Four switch levers, 18 mm apart and each 7.8 mm wide, are joined by a plastic bar 70 mm long that fits over their tips. Inside, the bar is one open channel 62.1 mm long, so only its two end walls have holes. Something has to run through bar and levers and keep them together for the life of the breaker. All the holes are 1.3 mm across and in line. At each end of the bar the hole opens into a recess 2.6 mm wide and 1.2 mm deep, which leaves 67.6 mm between the recess floors. Nothing may stand out of the recesses, since fingers push there. A pull of up to 50 N may fall on one lever. 300,000 are needed a year, fitted as the last step, with access from both ends.

A screw or a clip would need more room than a 2.6 mm recess gives, and nobody has to take this joint apart. I use a plain 1.2 mm wire of 304 stainless steel, which stays bright where hands touch it. It passes 1.3 mm holes easily. At an outer lever, 0.15 mm from the bar's end wall, 50 N over its 1.13 mm² is 44 MPa in shear.

At an inner lever the wire is too weak in the open channel. The bar does not hold it there, and 10.2 mm of it lies free on either side. Even if the neighbouring levers grip it firmly, 25 N × 10.2 mm / 2 is 128 N·mm, which over a section modulus of 0.17 mm³ is 750 MPa. Wire soft enough to rivet yields at about 250 MPa. The bar still lacks webs, so before this wire is made I ask its designer for three, each 9.9 mm long, that fill the channel between the levers and have the same 1.3 mm hole. They leave 0.15 mm beside each lever, as the end walls do. The wire is then in shear at every lever and can stay at 1.2 mm: an inner lever loads it on both sides, with 25 N over 1.13 mm², or 22 MPa.

The wire former straightens and cuts it and heads one end. After it is pushed through, the far end is riveted over. Both heads are 2 mm across and 0.5 mm high, with 67.6 mm between them. They cover the holes by 0.35 mm all round and lie 0.7 mm below the bar's end faces.

The part in CadQuery (millimetres):

```python
"""Tie pin. Headed wire, as riveted over at its far end."""

import cadquery as cq

POLES = 4
PITCH = 18
BAR_L = POLES * PITCH - 2
BAR_PIN_D = 1.2
BAR_SINK, BAR_HEAD_D, BAR_HEAD_H = 1.2, 2, 0.5
BAR_GRIP = BAR_L - 2 * BAR_SINK

wire = cq.Workplane("XY").circle(BAR_PIN_D / 2).extrude(BAR_GRIP / 2, both=True)
for way in (-1, 1):
    head = (
        cq.Workplane("XY", origin=(0, 0, way * BAR_GRIP / 2))
        .circle(BAR_HEAD_D / 2)
        .extrude(way * BAR_HEAD_H)
    )
    wire = wire.union(head)

result = wire
```
